A welding torch's bent neck plugs into a mount on the robot. This part holds it there, and the operator undoes it by hand to change necks. Heights in mm from the tool flange.

- Mount: aluminium, male thread M33 × 1.5 from 84 to 94, where the mount ends
- Neck: carries an insulating collar, 24 across, whose front end stands at 98; it must be pressed back against a shoulder in the mount
- In front of the collar the neck wears an insulating jacket, 18 across, and runs straight to 166
- The neck is live at up to 350 A; the jacket must not be cut or pinched
- Heat and spatter from the arc; access to the seam matters
- 400 a year

A threaded part that is opened often on an aluminium thread should not seize. Brass C360 runs well on aluminium and turns quickly, and nickel plating protects it from the smoke.

The nut is 40 mm across over the thread, a size the hand can grip, with 3.5 mm of wall outside the M33. There are no flats, as it is not meant for a spanner. On a smooth grip a gloved hand slips once smoke and spatter have stiffened the thread, so the 40 mm cylinder has a straight knurl of 1 mm pitch from 86 to 101 mm. Its 126 grooves are 0.4 mm deep and leave 3.1 mm of wall outside the M33. It is rolled before the nut is bored and plated, on a band turned to 39.7 mm, as rolling raises the crests to 40 mm.

Inside, the thread runs for 10 mm. A plain bore leads on to a flat shoulder at 98 mm, which meets the collar's end. The mount stops 4 mm short of it, so all the clamping force goes into the collar.

The front bore is 18.1 mm, just free of the jacket, and it supports the neck over 32 mm. From 102 mm on, the outside tapers from 40 to 22 mm, which keeps bulk away from the seam.

The part in build123d (millimetres):

```python
"""Neck nut."""

import math
from collections import namedtuple
from build123d import *

LEAD = 0.5  # lead-in chamfer
POINT = 140  # drill point


def polar(r, angle, centre=(0, 0)):
    return centre[0] + r * math.cos(math.radians(angle)), centre[1] + r * math.sin(math.radians(angle))


def top(z, x=0, y=0):
    return Plane((x, y, z), (1, 0, 0), (0, 0, 1))


def spots(plane, points):
    return [plane.location * Pos(*p) for p in points]


def band(outline):
    """The face inside an outline: arcs and their tangents."""
    if len(outline) == 1:
        return Face(Wire.make_circle(outline[0][2], top(0, *outline[0][:2])))
    pairs = list(zip(outline, outline[1:] + outline[:1]))
    leave = [math.degrees(math.atan2(b[1] - a[1], b[0] - a[0]) - math.acos((a[2] - b[2]) / math.dist(a[:2], b[:2]))) for a, b in pairs]
    edges = []
    for k, (a, b) in enumerate(pairs):
        sweep = (leave[k] - leave[k - 1]) % 360 - 360 * (a[2] < 0)
        edges.append(Edge.make_three_point_arc(*(polar(a[2], leave[k - 1] + sweep * f, a) for f in (0, 0.5, 1))))
        edges.append(Edge.make_line(polar(a[2], leave[k], a), polar(b[2], leave[k], b)))
    return Face(Wire(edges))


def steps(start, *rows):
    """A turned contour as (r, z) from z = start: rows of (diameter, to z), or (diameter, to diameter, to z) for a cone."""
    points = []
    for row in rows:
        for p in ((row[0] / 2, start), (row[-2] / 2, row[-1])):
            if p not in points:
                points.append(p)
        start = row[-1]
    return points


Turned = namedtuple("Turned", "outside inside chamfer", defaults=(None, LEAD))


def contour(piece):
    """The half section of a turned piece, with its square edges chamfered."""
    inside = piece.inside or [(0, piece.outside[0][1]), (0, piece.outside[-1][1])]
    loop, out = piece.outside + inside[::-1], []
    for a, b, c in zip(loop[-1:] + loop[:-1], loop, loop[1:] + loop[:1]):
        u, v = Vector(a) - Vector(b), Vector(c) - Vector(b)
        if piece.chamfer and b[0] and v.cross(u).Z > 0 and abs(u.dot(v)) < 1e-9 and min(u.length, v.length) > 1.9 * piece.chamfer:
            out += [tuple(Vector(b) + w.normalized() * piece.chamfer)[:2] for w in (u, v)]
        else:
            out.append(b)
    return out


def half(piece):
    """The sketch that a turned piece is revolved from."""
    return Plane.XZ * Face(Wire.make_polygon(contour(piece) if isinstance(piece, Turned) else piece))


def pilot_hole(c):
    """Diameter and depth of the drill for a hole."""
    if c.kind == "tap":
        return round(c.d - c.pitch + 0.01, 1), c.depth + 3 * c.pitch
    return (c.d - 0.2, c.depth + 1.5) if c.kind == "ream" else (c.d, c.depth)


def chips(c):
    """The solids that a feature takes away."""
    r = c.d / 2
    if c.kind in ("face", "pocket", "slot", "shoulder"):
        floor = band([(0, 0, r)]) - band([(0, 0, c.island / 2)]) if c.island else band(c.at)
        return [Solid.extrude(c.plane * floor, c.plane.z_dir * c.over)]
    side = [(r + c.lead + 0.1, 0.1), (r, -c.lead), (r, -c.depth)] if c.lead else [(r, c.over), (r, -c.depth)]
    if c.kind in ("seat", "back"):
        side.append((0, -c.depth))
    else:
        d, depth = pilot_hole(c)
        side += [(d / 2, -c.depth), (d / 2, -depth)] * (d < c.d) + [(0, -depth - d / 2 / math.tan(math.radians(POINT / 2)))]
    tool = Solid.revolve(half([(0, side[0][1]), *side]), 360, Axis.Z)
    return [place * tool for place in spots(c.plane, c.at)]


def machine(cuts):
    """Takes the features out of the part that is being built: faces and seats, then all holes."""
    holes = [c for c in cuts if c.kind in ("drill", "ream", "tap")]
    for group in [[c] for c in cuts if c not in holes] + [holes] * bool(holes):
        add([solid for c in group for solid in chips(c)], mode=Mode.SUBTRACT, clean=False)


BACKLASH = 0.01
GEAR_FROM = 114
GEAR_TO = 124
NECK_D = 16
NUT_THREAD = 33
COLLAR_TO = 98
MOUNT_END = 94
JACKET_D = NECK_D + 2  # the insulating jacket's wall is 1
KNURL_FROM, KNURL_TO, KNURL_GROOVES, KNURL_DEPTH = 86, 101, 126, 0.4  # straight knurl of 1 pitch, rolled before boring
NECK_NUT = Turned(steps(85, (40, 102), (40, 22, 130)), steps(85, (NUT_THREAD, MOUNT_END + 1), (NUT_THREAD - 1.6, COLLAR_TO), (JACKET_D + 0.1, 130)))


def tooth_gap(g, teeth, over=0.3):
    """The gap between two involute teeth, on +x, for a wheel of so many teeth."""
    pitch, angle = g.module * teeth / 2, math.radians(20)
    base, root, tip = pitch * math.cos(angle), pitch + g.module * (g.shift - 1.25), pitch + g.module * (g.shift + 1 + over)
    involute = lambda a: math.tan(a) - a
    width = (math.pi * g.module / 2 - 2 * g.shift * g.module * math.tan(angle) + BACKLASH) / (2 * pitch)
    low = max(base, root)
    flank = [polar(r, math.degrees(width - involute(angle) + involute(math.acos(min(base / r, 1))))) for r in (root, low, (3 * low + tip) / 4, (low + tip) / 2, tip)]
    other = [(x, -y) for x, y in flank]
    edges = [Edge.make_spline([Vector(v) for v in side[1:]]) for side in (flank, other)] + [Edge.make_line(flank[k], other[k]) for k in (0, -1)]
    return Face(Wire(edges + [Edge.make_line(*side[:2]) for side in (flank, other) if low > root]))


def knurl_groove(r):
    """A 90 degree groove of the knurl, on +x, in a cylinder of radius r."""
    over = 0.05
    wide = KNURL_DEPTH + over
    face = Face(Wire.make_polygon([(r - KNURL_DEPTH, 0), (r + over, -wide), (r + over, wide)]))
    return Solid.extrude(top(KNURL_FROM) * face, (0, 0, KNURL_TO - KNURL_FROM))


piece = NECK_NUT
cuts = ()
gear = None

with BuildPart() as p:
    revolve(half(piece))
    groove = knurl_groove(piece.outside[0][0])
    with PolarLocations(0, KNURL_GROOVES):
        add(groove, mode=Mode.SUBTRACT)
    machine(cuts)
    if gear:
        gap = Solid.extrude(top(GEAR_FROM - 1.01) * tooth_gap(gear, gear.teeth), (0, 0, GEAR_TO - GEAR_FROM + 2.02))
        with PolarLocations(0, gear.teeth):
            add(gap, mode=Mode.SUBTRACT)

result = p.part
```
